- A robot steers to its dock by three infrared receivers on a small level board: one looks straight ahead, and one to each side at 45°.
- This part must narrow the middle receiver's view to about 15° each way, and keep light meant for one side receiver from the other.
- Datum: midway between the board's two M3 screw holes, which are 15 mm to each side.
- The middle receiver's eye is 2 mm ahead of the datum. The receiver fits within 10 mm of width and 10 mm of height above the board.
- Free space ahead: 30 mm, up to a front panel that moves.
- The part shares the board's two screws. It carries no load.
- Stray light inside must not be reflected on to the receiver.
- 2,000 a year, indoors.

A short tunnel over the middle receiver does both jobs. It is 11 mm wide inside and its mouth is 24 mm ahead of the screws, or 22 mm from the eye. That gives a view of atan(5.5 / 22) = 14° each way. Its two walls also stand between the side receivers.

The tunnel is a hat section in 1 mm DC01 steel, 11 mm high inside. It is cut flat by laser and formed over a mandrel, because the channel is narrow and deep. Matt black powder coat keeps its inside from reflecting.

The feet reach 20 mm to each side and have 3.4 mm holes for the board's own screws. They are only 10 mm deep. Ahead of them the walls stop 3.5 mm above the board. Level light can pass through that gap, so the tunnel does its two jobs only if the eyes of all three receivers stand wholly more than 3.5 mm above the board. Their height is not given: measure it on the board before the hood is made, and if an eye sits lower, bring the walls down past it. The mouth stays 6 mm short of the moving panel.

The model, in CadQuery:

```python
"""Dock hood. It narrows the middle receiver's view to 14 degrees each way, and parts the left one's from the right one's."""

import cadquery as cq

CLEAR = {2: 2.4, 2.5: 2.9, 3: 3.4, 4: 4.5, 5: 5.5, 6: 6.6}
DOCK_HOLES = [(-15, 0), (15, 0)]
HOOD = (11, 29, 11)
HOOD_T = 1


def mirrored(half):
    return half + [(-x, y) for x, y in half[::-1]]


def hat(inside, height, foot, t):
    """The outline of a hat section."""
    under = mirrored([(-foot, 0), (-inside, 0), (-inside, height)])
    over = mirrored([(-foot, t), (-inside - t, t), (-inside - t, height + t)])
    return under + over[::-1]


width, length, height = HOOD
foot = DOCK_HOLES[1][0] + 5

hood = (
    cq.Workplane("XZ", origin=(0, 5, 0))
    .polyline(hat(width / 2, height, foot, HOOD_T))
    .close()
    .extrude(length)
)

# The bends: one thickness inside, two outside
hood = (
    hood.edges("|Y")
    .filter(lambda e: abs(e.Center().x) < foot - 1 and HOOD_T / 2 < e.Center().z < height + HOOD_T / 2)
    .fillet(HOOD_T)
)
hood = (
    hood.edges("|Y")
    .filter(lambda e: abs(e.Center().x) < foot - 1 and not HOOD_T / 2 < e.Center().z < height + HOOD_T / 2)
    .fillet(2 * HOOD_T)
)

# Only the walls and the roof reach out past the feet
hood = hood.cut(
    cq.Workplane("XY", origin=(-length, -length, 0)).box(2 * length, length - 5, 3.5, centered=False)
)

# Rounds the corners of the cut outline
hood = (
    hood.edges()
    .filter(lambda e: e.geomType() == "LINE" and abs(e.Length() - HOOD_T) < 1e-4)
    .fillet(0.8)
)

result = (
    hood.copyWorkplane(cq.Workplane("XY", origin=(0, 0, HOOD_T)))
    .pushPoints(DOCK_HOLES)
    .hole(CLEAR[3])
)
```
